The face of a drive tray: it carries a swinging lever, gives the finger a way in and lets cooling air through. 16,000 a year, flame-retardant, 0 to 40 °C. Millimetres: x from the tray's middle, y rearward from the case front, z from mid-height.

- Bay: 104.3 wide; the face may be 26 high.
- Tray frame with shield, behind y 10: 3.4 holes at x −33/14, air windows 19 square at x −20/1/38, all z 0.
- Lever: turns 60° on an upright 2 mm steel pin at x −48, y 3.2. Its knuckle is 20.7 high, radius 3.6. Shut, it covers x −44 to 25.6, y −3 to 7, hollow behind y −1.2.
- Open, its heel, 10 high, must stop on the line from x −41.2, y 7 to x −39, y 10. Left of that line the heel when shut, and a hook of the same height when open, reach into the wall, out to its left edge.
- Its catch arm, x 23.3–24.9, z 1.5–9.5, hooks 0.8 leftward behind y 10 and bends right to let go.

The lever puts 45 N on the pin.

This shape has bosses, eyes and a recess in one piece, so I mould it in PC-ABS V0. It parts at its flat back, with short side pins for the pivot holes.

A wall 3 mm thick, 103.7 x 26, backs the lever. Two eyes, 2.5 mm high, hold the pin above and below the knuckle and leave it 0.15 mm at each end. Their holes are 1.98 mm, so the pin presses in.

Right of the lever a frame bounds three sides of a finger recess 21.7 wide, 20 high and 10 deep. Its floor has 23 small slots for air. Behind the lever two 19 mm windows match the frame's.

Two bosses reach 7 mm forward into the lever's hollow, which gives tapping screws a 10 mm hole. The notch at the left has a slanted end for the heel. The one at the right gives the catch an edge and room to bend. The thick post at the right is cored from behind.

The part in FreeCAD (millimetres):

```python
"""Tray front."""

import FreeCAD as App
import Part
from FreeCAD import Vector
from math import radians, sin, tan

DRAFT = 0.6
SIDES = (-1, 1)
PILOT = 2.3
TRAY_W = 103.7
TRAY_H = 26
FACE_Y, WALL_Y, BACK_Y = -3, 7, 10
RECESS_X, RECESS_H = (25.9, 47.6), 20
POST_X = (RECESS_X[1] + TRAY_W / 2) / 2
PIVOT_X, PIVOT_Y, PIN_D, KNUCKLE_R, EYE_T, SWING = -48, 3.2, 2, 3.6, 2.5, 60
PIN_HOLE = PIN_D - 0.02
VENT = (3, 1.4)
VENT_PITCH = (3.23, 3.84)
RECESS_VENTS_X = 29
HOOK_H = 10
HEEL = [(-0.6, 9.4), (2.5, 2.5)]  # the face that stops the open lever
CATCH_X = 23.3
CATCH_Z = (1.5, 9.5)
CATCH_NOTCH = (CATCH_X + 1, CATCH_Z[0] - 1)
BOSSES_X, WINDOWS_X, WINDOW = (-33, 14), (-20, 1, 38), (19, 19)
TAIL_NOTCH = (PIVOT_X + 9, HOOK_H + 1)  # room for hook and heel: how far in it reaches, and its height


def block(xs, ys, zs):
    """A box between three pairs of limits."""
    size = [b - a for a, b in (xs, ys, zs)]
    return Part.makeBox(*size, Vector(xs[0], ys[0], zs[0]))


def drafted_block(x, z, width, height, y, depth):
    """A block centred on x and z that narrows forward from y."""
    inset = depth * tan(radians(DRAFT))
    x0, x1 = x - width / 2, x + width / 2
    z0, z1 = z - height / 2, z + height / 2
    return Part.makeWedge(x0 + inset, y - depth, z0 + inset, z0, x0,
                          x1 - inset, y, z1 - inset, z1, x1)


def drafted_pin(x, z, radius, y, depth):
    """A round pin that narrows forward from y."""
    tip = radius - depth * tan(radians(DRAFT))
    return Part.makeCone(radius, tip, depth, Vector(x, y, z), Vector(0, -1, 0))


def edges_along(shape, axis):
    """The edges parallel to an axis."""
    return [e for e in shape.Edges
            if e.tangentAt(e.FirstParameter).cross(axis).Length < 1e-6]


def pilot_holes(points, depth):
    """Cored holes for tapping screws, with draft."""
    taper = depth * sin(radians(DRAFT)) / 2
    return [drafted_pin(x, z, PILOT / 2 + taper, BACK_Y, depth) for x, z in points]


def vent(x, z):
    """One oblong vent through the wall."""
    r = VENT[1] / 2
    a = VENT[0] / 2 - r
    p1, p2 = Vector(x - a, BACK_Y, z - r), Vector(x + a, BACK_Y, z - r)
    p3, p4 = Vector(x + a, BACK_Y, z + r), Vector(x - a, BACK_Y, z + r)
    outline = Part.Wire([
        Part.LineSegment(p1, p2).toShape(),
        Part.Arc(p2, Vector(x + a + r, BACK_Y, z), p3).toShape(),
        Part.LineSegment(p3, p4).toShape(),
        Part.Arc(p4, Vector(x - a - r, BACK_Y, z), p1).toShape(),
    ])
    return Part.Face(outline).extrude(Vector(0, WALL_Y - BACK_Y, 0))


def vent_field(first, columns, rows):
    """Staggered oblong vents: long and short columns in turn."""
    return [(first + i * VENT_PITCH[0], (j - (rows - i % 2 - 1) / 2) * VENT_PITCH[1])
            for i in range(columns) for j in range(rows - i % 2)]


def tray_windows():
    """Air windows behind the lever and behind the recess, about the tray's mid height."""
    return [(x, 0) for x in WINDOWS_X]


def recess_frame(inset, y):
    """Outline of the finger recess's frame, open towards the lever, drawn in by the draft."""
    x0, x1 = RECESS_X[0] + inset, TRAY_W / 2 - inset
    wall_x = RECESS_X[1] + inset
    h, recess_h = TRAY_H / 2 - inset, RECESS_H / 2 + inset
    points = [(x0, -h), (x1, -h), (x1, h), (x0, h),
              (x0, recess_h), (wall_x, recess_h), (wall_x, -recess_h), (x0, -recess_h)]
    return Part.makePolygon([Vector(x, y, z) for x, z in points + points[:1]])


def tail_notch():
    """The room in a tray's front for hook and heel; its slanted end is where the open lever's heel lies."""
    lever = App.Placement(Vector(PIVOT_X, PIVOT_Y, 0), App.Rotation(Vector(0, 0, 1), -SWING))
    a, b = (lever.multVec(Vector(x, y, 0)) for x, y in HEEL)
    stop = [(a.x + (y - a.y) * (b.x - a.x) / (b.y - a.y), y) for y in (WALL_Y, BACK_Y)]
    points = [*stop, (-TRAY_W / 2, BACK_Y), (-TRAY_W / 2, WALL_Y), stop[0]]
    outline = Part.makePolygon([Vector(x, y, -TAIL_NOTCH[1] / 2) for x, y in points])
    return Part.Face(outline).extrude(Vector(0, 0, TAIL_NOTCH[1]))


eye_w = 2 * KNUCKLE_R

windows = []
for x, z in tray_windows()[:-1]:
    window = block((x - WINDOW[0] / 2, x + WINDOW[0] / 2), (WALL_Y, BACK_Y),
                   (z - WINDOW[1] / 2, z + WINDOW[1] / 2))
    windows.append(window.makeFillet(1, edges_along(window, Vector(0, 1, 0))))
vents = [vent(x, z) for x, z in vent_field(RECESS_VENTS_X, 5, 5)]
front = block((-TRAY_W / 2, TRAY_W / 2), (WALL_Y, BACK_Y), (-TRAY_H / 2, TRAY_H / 2))
front = front.cut(vents + windows)

# Frame of the finger recess
frame_depth = WALL_Y - FACE_Y
frame = Part.makeLoft(
    [recess_frame(0, WALL_Y), recess_frame(frame_depth * tan(radians(DRAFT)), FACE_Y)],
    True, True)
front = front.fuse(frame)

# Eyes of the pivot
eyes = []
for s in SIDES:
    eye = drafted_block(PIVOT_X, s * (TRAY_H - EYE_T) / 2, eye_w, EYE_T,
                        WALL_Y, WALL_Y - PIVOT_Y + KNUCKLE_R)
    tip = min(eye.Faces, key=lambda f: f.CenterOfMass.y)
    eyes.append(eye.makeFillet(KNUCKLE_R - 0.15, edges_along(tip, Vector(0, 0, 1))))
pin_hole = Part.makeCylinder(PIN_HOLE / 2, TRAY_H, Vector(PIVOT_X, PIVOT_Y, -TRAY_H / 2))
front = front.fuse(eyes).cut(pin_hole)

# Screw bosses, the hollow of the post, the heel's stop and the catch's notch
boss_points = [(x, 0) for x in BOSSES_X]
bosses = [drafted_pin(x, z, 3, WALL_Y, WALL_Y) for x, z in boss_points]
post_hollow = drafted_block(POST_X, 0, 1.4, TRAY_H - 3, BACK_Y, 4.2)
front = (
    front.fuse(bosses)
    .cut(pilot_holes(boss_points, BACK_Y))
    .cut(post_hollow)
    .cut(tail_notch())
    .cut(block((CATCH_X, RECESS_X[0]), (WALL_Y, BACK_Y), (CATCH_NOTCH[1], TRAY_H / 2)))
    .cut(block((CATCH_X, RECESS_X[0] + 0.6), (WALL_Y, BACK_Y), (CATCH_NOTCH[1], RECESS_H / 2)))
)

result = front.removeSplitter()
Part.show(result)
```
